Work in a hand shear tips up as it is cut, and an upright screw presses a disc down on it. The screw runs in an M12 × 1.5 thread across an 18 mm post whose axis is 192 mm above the bench, and at its foot it carries a disc 50 mm across and 5 mm thick with an 11.4 mm hole. The disc's underside must travel from 76 to at least 92 mm above the bench and stay where it is set, while the work may lift its rim with 1,400 N. Make 2,000 a year, for use with oil and dust about.

An M12 × 1.5 thread can be rolled from 11 mm bar, because its pitch diameter is 11.03 mm. So the rod is 11 mm C45, cut to 146 mm, with no turning along its length. The fine pitch locks itself under load.

The upper 60 mm is threaded. The post uses 18 mm of it, and the rest covers the travel with some to spare. The plain shank reaches 86 mm up from the foot and stops the disc at 97 mm above the bench, past the 92 asked for.

The foot is plain and passes through the disc to its underside. A 4 mm fillet round the shank on top of the disc carries the lift, because a second run, from below, is dressed flat and little of it is left; the rod is preheated, since C45 hardens beside a weld. Zinc plating follows.

Bending decides the strength. A lift of 1,400 N at the rim, 25 mm off the axis, gives 35 N m: about 270 MPa in the shank and 340 MPa at the thread root. That is near what C45 bears, so this is the rod's limit.

CAD program (OpenSCAD, mm):

```openscad
// Hold-down rod, upright. z = 0 is its foot, level with the disc's underside, not the bench.

$fn = 96;

CHAMFER = 1;
ROD_THREAD = 12;
ROD_D = 11;
ROD_L = 146;
ROD_THREAD_L = 60;

plain = ROD_L - ROD_THREAD_L;

// A round piece from its half section: [diameter, z] points.
module turned(profile) {
    rotate_extrude()
        polygon([for (p = profile) [p[0] / 2, p[1]]]);
}

turned([
    [0, 0],
    [ROD_D, 0],
    [ROD_D, plain],
    [ROD_THREAD, plain],
    [ROD_THREAD, ROD_L - CHAMFER],
    [ROD_THREAD - 2 * CHAMFER, ROD_L],
    [0, ROD_L]
]);
```
